Between the deck of a serving robot and the tray above it stands a bare post of 20 mm square slotted aluminium profile with corner radii of 1.5 mm. Guests reach past it for their dishes, and food gets into the grooves. Give it a round, soft, wipeable cover.

The deck's top is at z = 300 and the tray's underside at z = 500; both are in place when the cover goes on. For service the deck is raised along the post, so the cover must come off by hand with the tray still fitted, and go back on many times. The nearest dish stands 41 mm from the post's axis. It bears no load but knocks from plates and daily wiping. We need ten a year.

Closed at both ends by deck and tray, the post can only be covered from the side. So the cover is a length of extruded EPDM tube, slit from end to end. The rubber springs open to pass the post and closes again behind it, and it stands wiping and knocks from plates.

The tube is 34 mm across with a 3 mm wall, which gives a 28 mm bore. Across its rounded corners the post measures 27 mm, so the slit closes behind it. A 26 mm bore would be sprung open by 1 mm and grip the corners. But this would also open the slit by about 3 mm: it would gape some 3.5 mm all down the rear groove, and food would get in. Nor would the grip surely hold the cover up. With rubber of 5 MPa the four corners press with about 1.5 N in all, which gives some 0.7 N of friction against a weight of 0.6 N, so wiping would push it down on to the deck.

So a strip of double-sided tape down each of the post's two front corners holds the cover; it peels off by hand, and the tape is renewed when it no longer sticks. At 17 mm from the axis, the tube stays well clear of the dish.

It is cut to 196 mm: from the tray's underside down to 4 mm above the deck, so that it doesn't stand in a puddle. The slit is cut 0.4 mm wide and faces the rear. Stock tube needs no die of our own, which suits ten a year.

The model, in build123d, without the tape:

```python
"""Post sleeve. Its lower end lies on z = 0 here, which is z = 304 on the robot; the rear is +y."""

from build123d import *

SLEEVE_D, SLEEVE_T, SLEEVE_SLIT = 34, 3, 0.4  # rubber tube that closes round the profile's corners; it is slit at the rear, and tape on the two front corners holds it
TRAY_Z = 500
SLEEVES = {"post": (304, TRAY_Z), "lower": (304, 470), "middle": (544, 631), "upper": (746, 949)}
name = "post"

low, high = SLEEVES[name]
with BuildPart() as slit:
    with BuildSketch():
        Circle(SLEEVE_D / 2)
        Circle(SLEEVE_D / 2 - SLEEVE_T, mode=Mode.SUBTRACT)
        Rectangle(SLEEVE_SLIT, SLEEVE_D, align=(Align.CENTER, Align.MIN), mode=Mode.SUBTRACT)
    extrude(amount=high - low)

result = slit.part
```
